- Surrounds the lit grip button on the back of a prosthetic hand and holds its light ring in place.
- Datum: the button's axis, z = 0 on the board cover's seat.
- Light ring: 22 mm outside, 19.6 inside, underside at z 1.8, top at z 7.1. Its height is set at assembly, because it limits the button's travel of 0.3 mm.
- Board cover: a flat seat round the button, with a boss of 4.4 mm diameter under it, 15 mm to each side of the axis. Each boss has a 1.36 mm pilot hole right through.
- Must come off with a small screwdriver, to reach the button.
- Knocks against tables and door frames.

The ring's height has to be set, so the bezel gives it a plain bore of 22.1 mm without a shoulder: the ring is glued in over a shim, at the height that gives the button 0.3 mm.

Round that bore I leave a wall of 1.15 mm, which makes the bezel 24.4 mm across. It rises to z 7.1, level with the ring, so a knock meets nylon as well as the clear ring. The outer top edge has a 0.4 mm chamfer.

Two ears, 4.4 mm wide and 1.4 mm thick, reach out to the cover's bosses. Each has a 1.9 mm hole for a 1.7 mm thread-forming screw. At 15 mm from the axis the 3.2 mm screw heads clear the bezel's wall.

PA12, sintered with the bore upright, keeps the bore round.

The model, in build123d:

```python
"""Button bezel. The board cover's seat lies at z = 13.2 here, not at 0."""

from build123d import *

BUTTON_SEAT = 13.2
BUTTON_TOP = 20.3
BEZEL_D = 24.4
RING_D = 22
EAR_Y = 15
EAR_D = 4.4
EAR_TOP = 14.6
SUBTRACT = Mode.SUBTRACT
FAR = 120


def both(half):
    return -half, half


def rod(d, z, mode=Mode.ADD):
    """A cylinder along z, between limits."""
    add(Solid.make_cylinder(d / 2, z[1] - z[0], Plane(origin=(0, 0, z[0]))), mode=mode)


def bezel_outline(play=0):
    with BuildSketch() as plan:
        Circle(BEZEL_D / 2 + play)
        SlotCenterToCenter(2 * EAR_Y, EAR_D + 2 * play, rotation=90)
    return plan.sketch.face()


with BuildPart() as part:
    add(Solid.extrude(Pos(0, 0, BUTTON_SEAT) * bezel_outline(), (0, 0, EAR_TOP - BUTTON_SEAT)))
    rod(BEZEL_D, (BUTTON_SEAT, BUTTON_TOP))
    chamfer(part.edges().group_by(Axis.Z)[-1], 0.4)
    rod(RING_D + 0.1, (0, FAR), SUBTRACT)
    with Locations(*[(0, y) for y in both(EAR_Y)]):
        rod(1.9, (0, FAR), SUBTRACT)

result = part.part
```
